- Job: carries the thumb's push down through a pipette's volume screw, and the fingers' twist into that screw.
- Datum: top face of a brass stop at the lower end. The stop has a hole 2.0 mm across and 4.5 mm deep, and the joint is permanent.
- The screw has a hexagonal hole, 2.55 mm across flats. The rod slides through it, by 5.1 to 19.5 mm depending on the setting.
- Higher up it passes a guide hole 3.2 mm across.
- The plastic button on top has a hexagonal socket, 2.41 mm across flats and 11 mm deep, whose floor is 93 mm above the datum. The button must not pull off.
- Loads: 60 N push, 0.3 N m twist.
- Steam at 121 °C, without rust.
- 5,000 a year.

A bar that slides and also turns the screw wants one constant section, so I cut it from drawn hexagon, 2.5 mm across flats. That leaves 0.05 mm in the screw, and its 2.89 mm corners clear the guide. Stainless 303 machines easily and is passivated against steam.

Twist gives 5.3 × 300 / 2.5³ = 102 MPa. In compression, 93 mm of it with pinned ends buckles at about 500 N, eight times the thumb's worst push.

The lower end is turned to a pin, 2.015 mm across and 3.5 mm long, which is pressed into the stop. The shoulder above it carries the push.

At the top, the socket is 0.09 mm smaller than the rod and grips its flats. Two grooves, 0.5 mm wide and 2.2 mm across at the root, let the plastic set into them and hold the button against a pull.

CAD program (CadQuery, mm):

```python
"""Plunger rod."""

import math

import cadquery as cq

PIN_TIGHT = 0.015
LEAD = 0.8
OVERRUN = 0.5
GRIP_Z = 119.5
BAY_H = 43.3
THREAD_L = 22.9
NUT_NOSE_L = 4.7
ROD_AF, ROD_PIN_D, ROD_PIN_L = 2.5, 2, 3.5
ROD_GROOVE_D, ROD_GROOVE_W, ROD_GROOVES = 2.2, 0.5, (2, 4)  # the button's plastic sets into them
STOP_HUB_L = 5
SCREW_H = BAY_H + NUT_NOSE_L + OVERRUN * LEAD
STOP_H = SCREW_H - THREAD_L
BUTTON_Z = 232
BUTTON_SOCKET = 11
ROD_L = BUTTON_Z + BUTTON_SOCKET - GRIP_Z - STOP_H - STOP_HUB_L

part = cq.Workplane("XY").polygon(6, ROD_AF / math.cos(math.pi / 6)).extrude(ROD_L)

for depth in ROD_GROOVES:
    groove = (
        cq.Workplane("XY", origin=(0, 0, ROD_L - depth))
        .circle(ROD_AF)
        .circle(ROD_GROOVE_D / 2)
        .extrude(ROD_GROOVE_W)
    )
    part = part.cut(groove)

r = (ROD_PIN_D + PIN_TIGHT) / 2
pin = cq.Workplane("XY").circle(r).extrude(-ROD_PIN_L).faces("<Z").edges().chamfer(0.2)

result = part.union(pin)
```
